A toy robot carries a gun pod at each side of its head, and this piece joins the right pod to the head and brings its lamp's lead across. In x forward from midway between the axles, y left and z up from the floor (mm), the head's wall stands at y = -41, leaning 1°, with 2.1 mm pilot holes at (x, z) = (-26.5, 151.5) and (-46, 158) and a lead hole of 3.8 × 5.4 at (-40.8, 147.5). The pod begins at y = -48 with an opening of 16.2 × 8.2, 24 deep, centred at (-42, 147.5), and a 2.6 mm screw comes down into it at x = -36.8, y = -55; a 4.4 × 3.3 × 7.5 socket, glued into this piece, must face the pod's plug there. Children may carry the 13 N robot by the pod, whose middle is at y = -88.5.

The oblong opening already keeps the pod from turning, so the bracket gets a matching root of 16 × 8 mm, 16 mm long, and the pod needs just its one screw.

Carrying the robot by the pod bends the root with 13 N × 40.5 mm = 530 N mm. The root is hollow, with a passage of 9 × 5.4 mm for the lead and a pocket of 2.6 × 5 mm beside it, and still has a section modulus of about 130 mm³, so the stress is about 4.1 MPa. ABS is strong enough, and injection moulding forms the passage and the socket's seat in the tip at once. But with the passage alone, the root would be a solid block 5.6 mm thick where the pod's screw bites, on a shell of 1.5 mm walls, and would sink, hold voids and cool slowly. So two pockets of 2.6 × 5 mm in x and z, centred at (-36.8, 147.5), core the block: one 6 mm deep from the inside of the base's face, the other 6.5 mm deep from the tip. They leave walls of about 1.5 mm and 5 mm of plastic along the root for the screw.

The base is a shell with 1.5 mm walls, cut to the lean of the head's wall so that it seats flat. Two 8 mm columns inside it carry the screws, whose heads sit in recesses 2.6 mm deep and leave the pod room to slide fully home.

The model, in build123d:

```python
"""Right bracket."""

import cmath
import math
from build123d import *

PLAN = Plane.XY
SIDE = Plane.XZ
WALL = 1.5
DRAFT = 1
PIN_DRAFT = 0.6  # on bosses, ribs and wells
PILOT_D = 2.08
CLEAR_D = 2.9
HELMET_PLAN = [(-115, 13.5, 4), (-73, 44.5, 60), (-7, 44.5, 38), (22.3, 22.5)]  # half
BASE_INSET, BASE_TOP = 2.9, 186  # the head base lies so far inside the helmet's plan at that height
BRACKET_Y0, BRACKET_Y1 = 40.7, 48
BRACKET_SCREWS = [(-26.5, 151.5), (-46, 158)]
ROOT_AT, ROOT_SIZE, ROOT_L, ROOT_SCREW = (-42, 147.5), (16, 8), 16, (-36.8, 55)  # the pod's keyed root
POD_SOCKET, POD_SOCKET_AT = (4.4, 3.3, 7.5), (-44.1, 147.5)  # in the root's tip, for the plug of the pod's lead
ROOT_POCKET, ROOT_GRIP = (2.6, 5), 5  # the pockets beside the passage, and the plastic between them for the pod's screw


def tan(degrees):
    return math.tan(math.radians(degrees))


def span(u0, u1, v0, v1, r=0):
    return [(u0, v0, r), (u1, v0, r), (u1, v1, r), (u0, v1, r)]


def around(at, long, wide, r=0):
    return span(at[0] - long / 2, at[0] + long / 2, at[1] - wide / 2, at[1] + wide / 2, r)


def inset(corners, by):
    """The outline with its edges moved inward, all alike or each by its own amount."""
    p = [complex(*c[:2]) for c in corners]
    by = by if isinstance(by, list) else [by] * len(p)
    way = math.copysign(1, sum((a.conjugate() * b).imag for a, b in zip(p, p[1:] + p[:1])))
    normals = [1j * way * (b - a) / abs(b - a) for a, b in zip(p, p[1:] + p[:1])]
    moved = []
    for k, c in enumerate(corners):
        m, n = normals[k - 1], normals[k]
        turn = (m.conjugate() * n).imag
        q = p[k] + 1j * (by[k] * m - by[k - 1] * n) / turn
        r = max(c[2] - math.copysign(1, turn * way) * by[k], 0.2) if len(c) > 2 and c[2] else 0
        moved.append((q.real, q.imag, r))
    return moved


def outline(corners, plane=PLAN, height=0):
    """The closed wire through the corners, with an arc at each that has a radius."""
    p = [complex(*c[:2]) for c in corners]
    runs = []
    for k, c in enumerate(corners):
        a, b = (q / abs(q) for q in (p[k - 1] - p[k], p[(k + 1) % len(p)] - p[k]))
        r, half = c[2] if len(c) > 2 else 0, abs(cmath.phase(a / b)) / 2
        run = [a * r / math.tan(half), (a + b) / abs(a + b) * (r / math.sin(half) - r), b * r / math.tan(half)] if r else [0]
        runs.append([plane.from_local_coords(((p[k] + q).real, (p[k] + q).imag, height)) for q in run])
    edges = []
    for run, after in zip(runs, runs[1:] + runs[:1]):
        edges += [Edge.make_three_point_arc(*run)] if len(run) > 1 else []
        edges.append(Edge.make_line(run[-1], after[0]))
    return Wire(edges)


def prism(corners, start, end, draft=0, plane=PLAN, wall=0):
    """A sketch extruded from one height to another, narrowing by its draft (one angle, or one for each edge)."""
    first = inset(corners, wall) if wall else corners
    if not draft:
        return Solid.extrude(Face(outline(first, plane, start)), plane.z_dir * (end - start))
    drafts = draft if isinstance(draft, list) else [draft] * len(corners)
    last = inset(first, [tan(d) * abs(end - start) for d in drafts])
    return Solid.make_loft([outline(first, plane, start), outline(last, plane, end)], ruled=True)


def peg(at, d, start, end, draft=0, plane=PLAN):
    """A round boss or hole of diameter d at its start, narrowing by its draft."""
    base = Plane(plane.from_local_coords((at[0], at[1], start)), x_dir=plane.x_dir, z_dir=plane.z_dir * math.copysign(1, end - start))
    long = abs(end - start)
    return Solid.make_cone(d / 2, d / 2 - tan(draft) * long, long, base) if draft else Solid.make_cylinder(d / 2, long, base)


def common(first, *others):
    for other in others:
        first = Part((first & other).solids())
    return first


def union(first, *others):
    return Part(Part(first.solids()).fuse(*others).solids())


def base_side():
    """The outside of the head base's right wall."""
    return Plane((0, BASE_INSET - HELMET_PLAN[1][1], BASE_TOP), x_dir=(1, 0, 0), z_dir=(0, -1, -tan(DRAFT)))


def pod_root(grow=0, start=BRACKET_Y1, end=BRACKET_Y1 + ROOT_L):
    return prism(around(ROOT_AT, *ROOT_SIZE, 1.5), start, end, PIN_DRAFT, SIDE, -grow)


def bracket_form(wall=0):
    return prism([(-20.5, 141.6), (-20.5, 153), (-33, 160.2), (-53, 163.5), (-53, 141.6)], BRACKET_Y0 - bool(wall), BRACKET_Y1 - wall, 3, SIDE, wall)


def root_pilot(reach=160):
    return peg((ROOT_SCREW[0], -ROOT_SCREW[1]), PILOT_D, ROOT_AT[1] - 3, reach)


def root_pockets():
    """One from inside the base and one from the tip, to keep the root's walls even."""
    corners = around((ROOT_SCREW[0], ROOT_AT[1]), *ROOT_POCKET, 0.5)
    return [prism(corners, mouth, ROOT_SCREW[1] + way * ROOT_GRIP / 2, PIN_DRAFT, SIDE) for mouth, way in ((BRACKET_Y1 - 2, -1), (BRACKET_Y1 + ROOT_L, 1))]


def root_passage():
    """For the pod's lead, with the seat of its socket in the tip."""
    tip = BRACKET_Y1 + ROOT_L
    return union(prism(around(POD_SOCKET_AT, 9, ROOT_SIZE[1] - 2.6, 1), BRACKET_Y1 - 2, tip - 2, PIN_DRAFT, SIDE), prism(around(POD_SOCKET_AT, *POD_SOCKET[:2]), tip - 3, tip, plane=SIDE, wall=-0.05))


seat = BRACKET_Y1 - 2.6
with BuildPart() as bracket:
    add(bracket_form())
    add(bracket_form(WALL), mode=Mode.SUBTRACT)
    add(common(union(*[peg(p, 8, BRACKET_Y0, BRACKET_Y1, -PIN_DRAFT, SIDE) for p in BRACKET_SCREWS]), bracket_form()))
    add(pod_root())
    split(bisect_by=base_side())
    add([h for p in BRACKET_SCREWS for h in (peg(p, 5.4, seat, BRACKET_Y1, -2, SIDE), peg(p, CLEAR_D, BRACKET_Y0, seat, 0, SIDE))], mode=Mode.SUBTRACT)
    add([root_passage(), root_pilot(), *root_pockets()], mode=Mode.SUBTRACT)

result = bracket.part
```
